This shaft carries the magnet rotor of a 5,000 rpm motor and drives a pinion. All places are z from its rear end.

- Bearings: two of type 695, bore 5, width 4, at z = 0 and z = 61.5.
- Rotor core: bore 6.5, from z = 18.3 to 52. It grips over its rearmost 12 mm, has a 6.7 bore ahead of that, and is pressed on from the rear.
- Spacer bushes, bore 4.99: from z = 4 to 18 and from z = 52 to 61.5. Each needs a firm stop at its inner end.
- Pinion: bore 3, length 5.3, pressed on from the front against a stop at z = 68.
- The air gap round the magnet is only 0.5 mm, so all seats must run true to each other.
- Torque: 0.148 N m at stall.

50,000 are needed a year.

Running true matters more than strength here: at the 3 mm nose, 0.148 N m gives only about 28 MPa of shear. So the shape is one that can be ground all at once. Both bearing journals, the core's seat and the pinion's nose are finished in a single plunge.

The shaft is 73.3 mm long, turned from drawn stainless 420 and hardened, so that the seats survive pressing and grinding.

The middle is 6.51 mm across and 34 mm long. It does two jobs: its rear part holds the core, 0.01 mm tight, and its two ends are the shoulders that stop the bushes. The core passes clear over the 5 mm journal and is only tight at the end of its travel. A 0.2 mm lead starts it.

In front, the shaft steps from 5 to 3.01 mm at z = 68, which gives the pinion its stop. The journals' and nose's ends are chamfered 0.3 mm.

The model, in FreeCAD:

```python
"""Rotor shaft."""

import FreeCAD as App
import Part
from FreeCAD import Vector

EDGE = 0.3  # edge break and lead-in
PRESS = 0.01  # interference of a small press fit
FIRST_PLANET_W = 5
PINION_W, PINION_BORE, PINION_ROOM = 5.3, 3, 0.5  # the room is the gap left between the pinion's front end and the gearhead's first planet carrier, when that carrier is as far back as it can go
THRUST_T = 0.3
ADAPTER_L = 5.5
ADAPTER_SPIGOT = 1.5
ROTOR_SHAFT_D, ROTOR_BEARING_W = 5, 4  # 695-ZZ
MAGNET_L = 34
MAGNET_LEAD = 1
CORE_BORE = 6.5
CORE_SEAT_D, CORE_SEAT_LEAD = CORE_BORE + PRESS, 0.2  # the seat is as long as the magnet, and its two shoulders stop the bushes
NOSE_D = PINION_BORE + PRESS
Z_THRUST = ADAPTER_L + ADAPTER_SPIGOT
Z_PINION = Z_THRUST + THRUST_T + FIRST_PLANET_W - PINION_ROOM - PINION_W
Z_STACK = -10.5
Z_MAGNET = Z_STACK + MAGNET_LEAD - MAGNET_L
REAR_BUSH_L = 14
Z_REAR_BEARING = Z_MAGNET - REAR_BUSH_L - ROTOR_BEARING_W
ROTOR_SHAFT_L = Z_PINION - Z_REAR_BEARING  # up to the pinion's shoulder
CORE_SEAT_AT = Z_MAGNET - Z_REAR_BEARING


def barrel(d, z0, z1):
    """A round feature from z0 to z1."""
    return Part.makeCylinder(d / 2, abs(z1 - z0), Vector(0, 0, min(z0, z1)))


def rims(shape, d, *heights):
    """The round edges of diameter d at these heights."""
    return [e for e in shape.Edges if isinstance(e.Curve, Part.Circle) and abs(2 * e.Curve.Radius - d) < 1e-3 and any(abs(e.Curve.Center.z - z) < 1e-3 for z in heights)]


shaft = barrel(ROTOR_SHAFT_D, 0, ROTOR_SHAFT_L)
shaft = shaft.fuse(barrel(CORE_SEAT_D, CORE_SEAT_AT, CORE_SEAT_AT + MAGNET_L))
shaft = shaft.fuse(barrel(NOSE_D, ROTOR_SHAFT_L, ROTOR_SHAFT_L + PINION_W)).removeSplitter()
shaft = shaft.makeChamfer(EDGE, rims(shaft, ROTOR_SHAFT_D, 0, ROTOR_SHAFT_L) + rims(shaft, NOSE_D, ROTOR_SHAFT_L + PINION_W))
shaft = shaft.makeChamfer(CORE_SEAT_LEAD, rims(shaft, CORE_SEAT_D, CORE_SEAT_AT))

result = shaft
Part.show(result)
```
